Four removable arms meet under the main plate of a racing drone. Each is clamped by one screw, and something must stop it swinging if the clamp slips. Design that piece. Datum: frame centre, x fore and aft.

- It hangs under the main plate on two M3 screws from below, at (±13.5, 0) mm, with 1.65 mm heads.
- Steel nut flanges, 6.3 mm across and 1.5 mm deep, project from that plate at (±10, ±10).
- Arms lie on the 45° diagonals. Each root has a straight side 7.0 mm from its diagonal, on the side toward nose or tail, starting 11.5 mm from the centre. Its other flank lies at x = ±8.7. Between the two, the root is notched round its nut flange with 0.1 mm play, which leaves a tongue between the flange and the straight side.
- Arms slide out along their diagonals.
- A second plate lies 5 mm below the first. A 15 × 1.5 mm strap crosses between, along y.
- A slipping arm brings 0.2 N m about its screw, 26 mm from the centre; crashes bring more.
- 500 a year.

The piece has to fence in four arm roots yet leave the strap a way through. A cross of 3 mm phenolic laminate, routed from sheet, leaves 2 mm below it: enough for the 1.5 mm strap and the 1.65 mm screw heads.

Each pocket has a side 7.1 mm from the diagonal, 0.1 mm off the arm, so any arm fits any pocket. At about 13.5 mm from the clamp screw, 0.2 N m becomes only 200 / 13.5 = 15 N. When the arm swings the other way, its tongue meets the nut flange about 12 mm from the screw, with 200 / 12 = 17 N. The pockets open outward, so arms slide out.

Rounded inner corners of 3.25 mm radius fit the nut flanges with 0.1 mm clearance. They centre the brace and back the flanges in a crash. The two screws have 3.2 mm holes with a lead-in below. About 1.8 mm of laminate, 1.5 mm at the lead-in, remains between each hole and the nearest pocket corners, which is the part's thinnest place. A 9.6 × 16 mm window saves weight.

The model, in CadQuery:

```python
"""Brace."""

import math
import cadquery as cq

M3_CLEAR = 3.2
NUT_D = 6.3
LEAD_IN = 0.3
BRACE_T = 3.0
ARM_ANGLE = 45
DIAGONAL = math.cos(math.radians(ARM_ANGLE))
STACK_PITCH = 20.0  # 20 x 20 mm M3 board stack
BRACE_SCREW_X = 13.5
BRACE_HOLES = [(-BRACE_SCREW_X, 0), (BRACE_SCREW_X, 0)]
BRACE_HALF_W = 8.6
ROOT_HALF_W = 7.0
ROOT_PLAY = 0.1  # at each face of the lock, so that any arm fits any pocket
NOTCH_X = STACK_PITCH / 2 / DIAGONAL
POCKET_NUT_R = NUT_D / 2 + ROOT_PLAY  # the four flanges centre the brace, and it backs them in a crash
POCKET_X, POCKET_END_X = NOTCH_X - POCKET_NUT_R, 22.0
POCKET_SIDE = -ROOT_HALF_W - ROOT_PLAY
POCKET = [(POCKET_END_X, POCKET_SIDE, 1), (POCKET_X, POCKET_SIDE, 1.5), (POCKET_X, POCKET_NUT_R, POCKET_NUT_R), (BRACE_HALF_W / DIAGONAL + POCKET_NUT_R, POCKET_NUT_R, 1)]
BRACE_HALF_X = 22.5
BRACE_HALF_Y, BRACE_WAIST = 16.2, 15.0
BRACE_WINDOW = (9.6, 16.0, 1.5)  # width, length, corner radius
BRACE_QUARTER = [(BRACE_HALF_X, BRACE_HALF_W, 2), *[((a - b) * DIAGONAL, (a + b) * DIAGONAL, r) for a, b, r in POCKET],
                 (BRACE_HALF_W, BRACE_HALF_Y, 0.5), (4, BRACE_WAIST, 10)]


def mirrored_in_y(half):
    """A whole outline from the corners of its +y half."""
    return half + [(x, -y, r) for x, y, r in reversed(half) if y]


def mirrored_in_xy(quarter):
    """A whole outline from the corners of its +x +y quarter."""
    return mirrored_in_y(quarter + [(-x, y, r) for x, y, r in reversed(quarter) if x])


def outline(corners):
    """A polygon with each corner rounded to its own radius."""
    points = [(x, y) for x, y, _ in corners]
    sketch = cq.Sketch().polygon(points + points[:1])
    for x, y, radius in corners:
        if radius:
            sketch = sketch.vertices(cq.selectors.NearestToPointSelector((x, y, 0))).fillet(radius).reset()
    return sketch


window_width, window_length, window_r = BRACE_WINDOW
window = cq.Workplane("XY").rect(window_width, window_length).extrude(BRACE_T).edges("|Z").fillet(window_r)

brace = (
    cq.Workplane("XY")
    .placeSketch(outline(mirrored_in_xy(BRACE_QUARTER)))
    .extrude(BRACE_T)
    .cut(window)
    .faces("<Z")
    .workplane(origin=(0, 0, 0))
    .pushPoints(BRACE_HOLES)
    .cskHole(M3_CLEAR, M3_CLEAR + 2 * LEAD_IN, 90)
)

result = brace
```
